This is the sliding body of a turret punch holder. Heights run from its spring face toward the sheet.

- Disc springs: 90 mm rims, 16.8 kN.
- Turret: bore 69.85 mm, play 0.02 to 0.05; 91 x 8 mm flange on lifters; 12 mm key at 180° or 270°, from the sheet end to 60 mm.
- Bushing: 45.45 mm, its 51.7 mm collar stopping at 8 mm.
- Punch and driver: 51.97 and 51.94 mm, sliding.
- Their 6.32 mm key, and the bushing's 6 mm lug: at 90°, to radius 28.2.
- Stripper: 66.48 mm spigot, its end chamfered 0.3 mm, seated at 90 mm, shoulder at 97.2; four M4 screws, 8 mm deep on a 60 mm circle from 22.5°; 4 mm pin on that circle at 45°, 6 mm deep.
- Button: at 270°, height 43.7; 9.6 mm cap, 4 mm stem; spring floor at radius 27.5.
- Oil in the bore must spread outside.
- 1,500 a year.

The body slides in the turret at every hit and is drilled, tapped and slotted, so I want a hard skin on a tough core: 16MnCr5, turned from hollow bar, case-hardened with the threads kept soft, and ground.

- The outside is ground to 69.83 mm, the bore to 52 mm. The 45.5 mm neck, 8 mm long, is the wall that stops the collar.
- Two slots of 12.02 mm take the turret key. Their floors at radius 30.2 leave 4.2 mm of wall.
- The inner keyway is 6.35 mm wide. It is broached, then wire-cut after hardening, because heat treatment would spoil so close a fit.
- A 66.5 x 7 mm recess centres the stripper. The pin's hole is 3.99 mm, for a press fit.
- The button's hole is 9.8 mm, with 4.2 mm for the stem.
- Two 3 mm holes lead oil to a ring groove at 36 mm. A spiral 0.4 mm deep carries it to a second ring at 78.3 mm.
- The outside and the bore have reliefs for the wheel at their shoulders. The recess has none: its corner may keep a radius of 0.3 mm at most, which the spigot's chamfer clears.

The model, in build123d:

```python
"""Guide."""

from build123d import *

EDGE = 0.5  # chamfer on turned edges
RELIEF_W, RELIEF_R = 2.5, 0.8
WHEEL_RELIEF = (0.3, RELIEF_W, 1.1)  # depth, width and ramp at ground shoulders, DIN 509 E
STATION_D, TURRET_KEY_W, TURRET_PLAY = 69.85, 12, 0.02  # bore and key of a thick turret C station
GUIDE_D, GUIDE_L = STATION_D - TURRET_PLAY, 97
FLANGE_D, FLANGE_T, FLANGE_EDGE = 91, 8, 0.3  # rests on the turret's lifter springs
LEAD_IN, LEAD_IN_L = 0.5, 2
BORE_D, NECK_D, NECK_L = 52, 45.5, 8  # for punch and bushing
RECESS_D, RECESS_H = 66.5, 7  # centres the stripper
SLOT_W, SLOT_FLOOR, SLOT_R, SLOT_ANGLES = TURRET_KEY_W + TURRET_PLAY, 30.2, 1, (180, 270)
SLOT_END_D, SLOT_END_Z = 13, 59.8
RING_Z, RING_R, RING_DEEP = (36, 78.3), 1.5, 0.7  # oil grooves
SPIRAL_LEAD, SPIRAL_W, SPIRAL_DEEP = 6.35, 1, 0.4
OIL_HOLE_D, OIL_HOLE_ANGLES = 3, (340, 160)
KEYWAY_W, KEYWAY_TO = 6.35, 28.5  # on +y
SCREW_D = 4
SCREW_CIRCLE, SCREW_ANGLE, SCREWS = 60, 22.5, 4
SCREW_TAPPED = 10
SCREW_CORE = 3.3
SCREW_DRILLED = 13
DOWEL_D = 4
DOWEL_ANGLE = 45
DOWEL_HOLE_D, DOWEL_GROUND, DOWEL_CORE, DOWEL_DRILLED = DOWEL_D - 0.01, 7, 3.8, 8  # pressed in
BUTTON_Z = 43.7
BUTTON_HOLE_D = 9.8
BUTTON_SINK_D = 13.5
BUTTON_FLOOR, BUTTON_STEM_HOLE = 27.5, 4.2
OUTWARD = (Align.MIN, Align.CENTER)


def half_section(*corners):
    """The sketch of a turned piece, from (diameter, z) corners; a third number rounds the corner."""
    with BuildSketch(Plane.XZ) as section:
        Polygon(*[(d / 2, z) for d, z, *_ in corners], align=None)
        for d, z, radius in (corner for corner in corners if len(corner) == 3):
            fillet(vertices().sort_by_distance((d / 2, z))[0], radius)
    return section.sketch


def relief(d, z, way=1, inside=False, form=WHEEL_RELIEF, radius=RELIEF_R):
    """The corners of a relief, from the diameter d, which lies this way along z, to its shoulder."""
    depth, width, ramp = form
    root = d + 2 * depth * (1 if inside else -1)
    return [(d, z + way * width), (root, z + way * (width - ramp)), (root, z, radius)]


def rims(*places):
    """The round edges of the piece in work at these (diameter, z)."""
    return [e for e in edges().filter_by(GeomType.CIRCLE) if any(abs(2 * e.radius - d) + abs(e.arc_center.Z - z) < 1e-3 for d, z in places)]


def side(angle, radius, z=0):
    """A plane that faces outward at this angle; its x runs along the axis."""
    out = Vector(1, 0).rotate(Axis.Z, angle)
    return Plane(out * radius + Vector(0, 0, z), x_dir=(0, 0, 1), z_dir=out)


def blind_hole(d, depth, core, drilled):
    """Cuts a hole down from the current locations, with the drill's depth and point under it."""
    point = 0.3 * core
    with BuildPart(mode=Mode.PRIVATE) as tool:
        steps = [(d, -depth), (core, -depth)] if core < d else []
        revolve(half_section((0, 0), (d, 0), *steps, (core, -drilled), (0, -drilled - point)), Axis.Z)
    add(tool.part, mode=Mode.SUBTRACT)


def spiral(rise):
    """The spiral oil groove, over one turn or less."""
    with BuildPart(mode=Mode.PRIVATE) as groove:
        with BuildLine() as path:
            Helix(SPIRAL_LEAD, rise, GUIDE_D / 2)
        with BuildSketch(Plane.XZ):
            with Locations((GUIDE_D / 2, 0)):
                Rectangle(2 * SPIRAL_DEEP, SPIRAL_W)
        sweep(path=path.line, is_frenet=True)
    return groove.part


floor = GUIDE_L - RECESS_H
with BuildPart() as slot:
    with BuildSketch():
        with Locations((SLOT_END_Z, 0)):
            Rectangle(GUIDE_L, SLOT_W, align=OUTWARD)
            Circle(SLOT_END_D / 2)
    extrude(amount=SLOT_W)
    fillet(edges().group_by(Axis.Z)[0], SLOT_R)
with BuildPart() as guide:
    revolve(half_section(
        (NECK_D, 0), (FLANGE_D, 0), (FLANGE_D, FLANGE_T), *reversed(relief(GUIDE_D, FLANGE_T)),
        (GUIDE_D, GUIDE_L - LEAD_IN_L), (GUIDE_D - 2 * LEAD_IN, GUIDE_L), (RECESS_D, GUIDE_L), (RECESS_D, floor),
        (BORE_D, floor), *relief(BORE_D, NECK_L, inside=True), (NECK_D, NECK_L)), Axis.Z)
    chamfer(rims((NECK_D, 0), (NECK_D, NECK_L), (FLANGE_D, FLANGE_T), (BORE_D, floor)), EDGE)
    chamfer(rims((FLANGE_D, 0), (RECESS_D, GUIDE_L)), FLANGE_EDGE)
    turns, rest = divmod(RING_Z[1] - RING_Z[0], SPIRAL_LEAD)
    for k, rise in enumerate([SPIRAL_LEAD] * int(turns) + [rest]):
        add(Pos(0, 0, RING_Z[0] + k * SPIRAL_LEAD) * spiral(rise), mode=Mode.SUBTRACT)
    with BuildSketch(Plane.XZ):
        with Locations(*[(GUIDE_D / 2 + RING_R - RING_DEEP, z) for z in RING_Z]):
            Circle(RING_R)
    revolve(axis=Axis.Z, mode=Mode.SUBTRACT)
    with Locations(*[side(a, SLOT_FLOOR) for a in SLOT_ANGLES]):
        add(slot.part, mode=Mode.SUBTRACT)
    with Locations(side(270, GUIDE_D / 2, BUTTON_Z)):
        CounterSinkHole(BUTTON_HOLE_D / 2, BUTTON_SINK_D / 2, GUIDE_D / 2 - BUTTON_FLOOR, 90)
        Hole(BUTTON_STEM_HOLE / 2, GUIDE_D / 4)
    with Locations(*[side(a, GUIDE_D / 2, RING_Z[0]) for a in OIL_HOLE_ANGLES]):
        Hole(OIL_HOLE_D / 2, GUIDE_D / 4)
    with Locations((0, 0, floor)), PolarLocations(SCREW_CIRCLE / 2, SCREWS, SCREW_ANGLE):
        blind_hole(SCREW_D, SCREW_TAPPED, SCREW_CORE, SCREW_DRILLED)
    with Locations((0, 0, floor)), PolarLocations(SCREW_CIRCLE / 2, 1, DOWEL_ANGLE):
        blind_hole(DOWEL_HOLE_D, DOWEL_GROUND, DOWEL_CORE, DOWEL_DRILLED)
    Box(KEYWAY_W, KEYWAY_TO, GUIDE_L, align=(Align.CENTER, Align.MIN, Align.MIN), mode=Mode.SUBTRACT)

result = guide.part
```
